Design the push rod of an oil-filled steering actuator, with the sea at its outer end. Two per vehicle, 12 a year. Datum: its inner face when fully in, z outward.

- An 8 mm lead screw enters up to z = 53.5. Its brass nut bears on the inner face: 22 mm flange, 10.2 mm barrel up to z = 10, four M3 at radius 8.
- The head slides in a 46 mm cavity up to z = 52, travel 38 mm. A guide ring, 40 mm bore and 10 long, is pressed on.
- A 16 mm bush follows up to z = 64.5, then a seal and its housing up to 76.5. A fork screws on.
- A fixed 6 mm pin at radius 15.5 stops rotation.

It pushes 890 N, or 1.9 kN in a knock; the fork then adds 0.18 kN sideways fully out and 0.29 kN fully in, 35 mm beyond the rod. Oil must pass the head.

The cavity less the travel leaves 52 - 38 = 14 mm for the head, which then serves as the outer stop. It is turned to 40.06 mm for the pressed guide ring.

The stem is 15.94 mm, a running fit, and the rod is 86 mm long, so 9.5 mm still stands out when it is fully in. An 8.5 mm bore, 55.5 mm deep, clears the lead screw. From outside, an M6 thread takes the fork. Nearly 14 mm of solid metal stays between the two holes and keeps oil and sea apart. In a knock, fully out, the bored stem bends by 0.18 kN x 94 mm on 0.37 cm³, 46 MPa, plus 13 from the push; a pull of 1.9 kN alone puts 95 on the M6 thread. Fully in, the fork also bends that joint by 0.29 kN x 35 mm = 10 N m, which would put 800 MPa on a slack M6 screw. So the fork must be screwed hard against the rod's 14 mm end face. Tipping over the edge of that face, 7 mm out, it then pulls on the screw with 1.9 + 10 / 7 = 3.3 kN, and an M6 screw in A4-70 clamps with about 6 kN.

I use 316, since the outer end is wet and the sealed surface must not pit. The head has a 6.2 mm hole for the pin and two 4 mm holes for the oil. It is turned from bar.

The blind bore needs a way out for its oil. On its way in, the rod takes in 38 mm of lead screw, which drives out about 1.5 cm³. With the nut flat on a plain face, only the play in its thread would let that pass, and cold oil would brake the rod. So a groove 3 mm wide and 2 mm deep runs across the inner face from the nut's bore to each of the two oil holes, under the nut's flange and between the M3 screws. The oil reaches the grooves through the 0.15 mm gap round the nut's barrel. At 20 mm/s, oil as thick as 100 mPa s takes less than 0.2 MPa to pass screw and barrel; on the screw's 50 mm² that brakes the rod by less than 10 N, against a push of 890 N.

The model, in OpenSCAD:

```openscad
// Actuator rod.

$fn = 96;
eps = 0.01;

PITCH = [[3, 0.5], [6, 1]];
TAP_DRILL = [[3, 2.5], [6, 5]];
LEAD_IN = 0.5;

function polar(radius, angle) = [radius * cos(angle), radius * sin(angle)];

function bolt_circle(radius, count, first = 0) =
    [for (k = [0 : count - 1]) polar(radius, first + k * 360 / count)];

module drill(d, depth) {
    translate([0, 0, -depth])
        cylinder(d = d, h = depth + 1);
}

// A blind thread, with the tap drill's three pitches below it.
module tap(d, depth) {
    drill(d, depth);
    drill(lookup(d, TAP_DRILL), depth + 3 * lookup(d, PITCH));
}

SCREW_D = 8;
SCREW_L = 72;
NUT_T = 3.5;
NUT_BARREL = 10.2;
NUT_SCREWS = bolt_circle(8, 4, 45);
MOTOR_PLATE_T = 12;
ROD_D = 16;
ROD_HEAD_D = 40;
ROD_HEAD_T = 14;
ROD_L = 86;
ROD_IN = MOTOR_PLATE_T + 3 + NUT_T;  // at the inner end the nut's screws meet the plate
HEAD_OIL_WAYS = bolt_circle(15.5, 2);
HEAD_OIL_WAY = 4;
OIL_GROOVE = [3, 2];  // width and depth
ROD_NUT_DEPTH = 11;
ROD_BORE_DEPTH = SCREW_L - ROD_IN + 2;
KEY_PIN_AT = [0, 15.5];
KEY_PIN_D = 6;
ROD_END_CHAMFER = 1;

module rod_body() {
    head = (ROD_HEAD_D + 0.06) / 2;
    stem = (ROD_D - 0.06) / 2;
    barrel = (NUT_BARREL + 0.3) / 2;
    bore = (SCREW_D + 0.5) / 2;

    rotate_extrude()
        polygon([
            [barrel, 0],
            [head - LEAD_IN, 0],
            [head, LEAD_IN],
            [head, ROD_HEAD_T - LEAD_IN],
            [head - LEAD_IN, ROD_HEAD_T],
            [stem, ROD_HEAD_T],
            [stem, ROD_L - ROD_END_CHAMFER],
            [stem - ROD_END_CHAMFER, ROD_L],
            [0, ROD_L],
            [0, ROD_BORE_DEPTH],
            [bore, ROD_BORE_DEPTH],
            [bore, ROD_NUT_DEPTH],
            [barrel, ROD_NUT_DEPTH]
        ]);
}

module actuator_rod() {
    difference() {
        rod_body();

        for (p = NUT_SCREWS)
            translate(p) rotate([180, 0, 0]) tap(3, 8);

        translate([0, 0, ROD_L]) tap(6, 14);

        translate([KEY_PIN_AT[0], KEY_PIN_AT[1], ROD_HEAD_T])
            drill(KEY_PIN_D + 0.2, ROD_HEAD_T + 1);

        for (p = HEAD_OIL_WAYS)
            translate([p[0], p[1], ROD_HEAD_T])
                drill(HEAD_OIL_WAY, ROD_HEAD_T + 1);

        // Grooves under the nut's flange let the oil out of the blind bore
        translate([-HEAD_OIL_WAYS[0][0], -OIL_GROOVE[0] / 2, -eps])
            cube([2 * HEAD_OIL_WAYS[0][0], OIL_GROOVE[0], OIL_GROOVE[1] + eps]);
    }
}

actuator_rod();
```
